Between a robot's forearm and the oil-filled gear case of its wrist goes a plate that carries one motor and two pinions. All sizes are from the common axis. The forearm ends in a 244 mm face with a 200 mm bore and eight M10 threads on a 222 mm circle; the gear case has a 140 mm bore, the same screw circle and M6 threads at ±43, ±75 mm. The motor, inside the forearm, has a 110 mm spigot and four M8 screws on a 145 mm circle. It turns a central coupling, borne in a 35 x 47 x 7 mm bearing and sealed by a ring of the same size. The pinions lie 82 mm to either side, with 42 x 12 mm bearings and 30 x 7 mm seals. Two 8 mm pins, end to end at one spot at radius 111 mm, square to the pinions' line, set the angle, one to the forearm and one to the gear case. Both screw circles straddle that line, and the ±43 mm lies along it. 300 a year.

Four neighbours share one axis, so this is a lathe part. It is turned from a sawn disc of 6061-T6, drilled, then screwed down by its own holes to bore the pinion seats.

The flange is 244 mm across and 25 mm thick. That holds a pinion's 12 mm bearing and 7 mm seal back to back, with 6 mm between them. A 5 mm pilot enters the forearm's bore and a 3 mm spigot enters the gear case, cut away where the pinion bearings go in.

The 47 mm centre seat is 20 mm deep and takes seal and bearing one behind the other. A groove for a circlip holds the bearing, so the coupling stays put when the motor comes off.

The motor's M8 threads are blind, so no oil reaches the motor through them. The M10 holes are plain: those screws pass through and clamp the plate between forearm and case.

The part in CadQuery (millimetres):

```python
"""Motor plate. z runs along the common axis toward the gear case, from the flange's face on the forearm."""

import math
import cadquery as cq

LEAD_IN = 0.8
SLIP = 0.04  # play of a pilot, off the spigot
DRILL_POINT = 140
CIRCLIPS = {12: (11.5, 1, 15.5), 35: (33, 1.5, 38.5), 37: (39, 1.5, 32), 47: (49.5, 1.75, 42.5)}  # DIN 471 and 472: groove, thickness, free edge
G_QUARTER = 13.16  # ISO 228 G1/4
PITCH = {3: 0.5, 4: 0.7, 5: 0.8, 6: 1, 8: 1.25, 10: 1.5, 12: 1.75, G_QUARTER: 1.337, 16: 2, 20: 2.5, 24: 3}
TAP_DRILL = {3: 2.5, 4: 3.3, 5: 4.2, 6: 5, 8: 6.8, 10: 8.5, 12: 10.2, G_QUARTER: 11.8, 16: 14, 20: 17.5, 24: 21}
CLEAR = {3: 3.4, 4: 4.5, 5: 5.5, 6: 6.6, 8: 9, 10: 11, 12: 13.5, 16: 17.5, 20: 22, 24: 26}

WRIST_MOTOR_SPIGOT = 110
WRIST_MOTOR_BOLTS = (145, 4, 8)  # circle, count, thread
PILOT_H = 5
FOREARM_D = 244
FOREARM_BORE = 200
WRIST_BOLTS = (222, 8, 10)
SHAFT_OFFSET = 82
MOTOR_PLATE_T = 25
PINION_BEARING = (20, 42, 12)
PINION_SEAL = (20, 30, 7)
COUPLING_SEAL = (35, 47, 7)
COUPLING_SHOULDER = 38
COUPLING_BEARING = (35, 47, 7)
COUPLING_BEARING_Z = 13
GEAR_ROOM_D, PLATE_SPIGOT_H, PLATE_SCREWS = 140, 3, (86, 150)


def turned(profile):
    """The solid that a half section of (radius, z) points sweeps about z."""
    return cq.Workplane("XZ").polyline(profile).close().revolve(360, (0, 0), (0, 1))


WRIST_PIN_AT, WRIST_DOWEL = (0, WRIST_BOLTS[0] / 2), (8, 20)
PINIONS = [(-SHAFT_OFFSET, 0), (SHAFT_OFFSET, 0)]
COUPLING_WAY, COUPLING_SEAL_R, COUPLING_SEAT_L = COUPLING_SHOULDER + 5, COUPLING_SEAL[1] / 2, COUPLING_BEARING_Z + COUPLING_BEARING[2]
GROOVE_D, GROOVE_W = CIRCLIPS[COUPLING_BEARING[1]][0], CIRCLIPS[COUPLING_BEARING[1]][1] + 0.1
PILOT_R, PLATE_SPIGOT_R = FOREARM_BORE / 2 - 1.5 * SLIP, (GEAR_ROOM_D - SLIP) / 2
PLATE_TOP = MOTOR_PLATE_T + PLATE_SPIGOT_H

MOTOR_PLATE = [
    (COUPLING_WAY / 2, COUPLING_SEAT_L),
    (COUPLING_SEAL_R, COUPLING_SEAT_L),
    (COUPLING_SEAL_R, LEAD_IN),
    (COUPLING_SEAL_R + LEAD_IN, 0),
    (WRIST_MOTOR_SPIGOT / 2, 0),
    (WRIST_MOTOR_SPIGOT / 2, LEAD_IN - PILOT_H),
    (WRIST_MOTOR_SPIGOT / 2 + LEAD_IN, -PILOT_H),
    (PILOT_R - LEAD_IN, -PILOT_H),
    (PILOT_R, LEAD_IN - PILOT_H),
    (PILOT_R, 0),
    (FOREARM_D / 2, 0),
    (FOREARM_D / 2, MOTOR_PLATE_T),
    (PLATE_SPIGOT_R, MOTOR_PLATE_T),
    (PLATE_SPIGOT_R, PLATE_TOP - LEAD_IN),
    (PLATE_SPIGOT_R - LEAD_IN, PLATE_TOP),
    (COUPLING_WAY / 2, PLATE_TOP),
]

# seal way, seal seat, pinion way, inner ring relief, bearing seat and gap in the spigot
bearing_r, seal_r = PINION_BEARING[1] / 2, PINION_SEAL[1] / 2
bearing_z = MOTOR_PLATE_T - PINION_BEARING[2]
pinion_way = turned([
    (0, -PILOT_H),
    (42 / 2, -PILOT_H),
    (42 / 2, 0),
    (seal_r + LEAD_IN, 0),
    (seal_r, LEAD_IN),
    (seal_r, PINION_SEAL[2]),
    (25 / 2, PINION_SEAL[2]),
    (25 / 2, bearing_z - 1),
    (34 / 2, bearing_z - 1),
    (34 / 2, bearing_z),
    (bearing_r, bearing_z),
    (bearing_r, MOTOR_PLATE_T - LEAD_IN),
    (bearing_r + LEAD_IN, MOTOR_PLATE_T),
    (bearing_r + 5, MOTOR_PLATE_T),
    (bearing_r + 5, PLATE_TOP),
    (0, PLATE_TOP),
]).val()

# motor threads, from the plate's rear
thread = WRIST_MOTOR_BOLTS[2]
drill_r = TAP_DRILL[thread] / 2
thread_end = 17 - PILOT_H
drill_end = thread_end + 2 * PITCH[thread]
motor_thread = turned([
    (0, -PILOT_H),
    (thread / 2, -PILOT_H),
    (thread / 2, thread_end),
    (drill_r, thread_end),
    (drill_r, drill_end),
    (0, drill_end + drill_r / math.tan(math.radians(DRILL_POINT / 2))),
]).val()

groove = (
    cq.Workplane("XY", origin=(0, 0, COUPLING_BEARING_Z - GROOVE_W))
    .circle(GROOVE_D / 2)
    .extrude(GROOVE_W)
)
pinion_ways = cq.Workplane("XY").pushPoints(PINIONS).eachpoint(lambda loc: pinion_way.moved(loc))
motor_threads = (
    cq.Workplane("XY")
    .polarArray(WRIST_MOTOR_BOLTS[0] / 2, 180 / WRIST_MOTOR_BOLTS[1], 360, WRIST_MOTOR_BOLTS[1])
    .eachpoint(lambda loc: motor_thread.moved(loc))
)

plate = turned(MOTOR_PLATE).cut(groove).cut(pinion_ways).cut(motor_threads)

# wrist screw holes, dowel hole and plate screw holes
plate = (
    plate.copyWorkplane(cq.Workplane("XY", origin=(0, 0, MOTOR_PLATE_T)))
    .polarArray(WRIST_BOLTS[0] / 2, 180 / WRIST_BOLTS[1], 360, WRIST_BOLTS[1])
    .hole(CLEAR[WRIST_BOLTS[2]])
    .pushPoints([WRIST_PIN_AT])
    .cskHole(WRIST_DOWEL[0], WRIST_DOWEL[0] + 2 * LEAD_IN, 90)
    .pushPoints([(x * PLATE_SCREWS[0] / 2, y * PLATE_SCREWS[1] / 2) for x in (-1, 1) for y in (-1, 1)])
    .hole(CLEAR[6])
)

result = plate
```
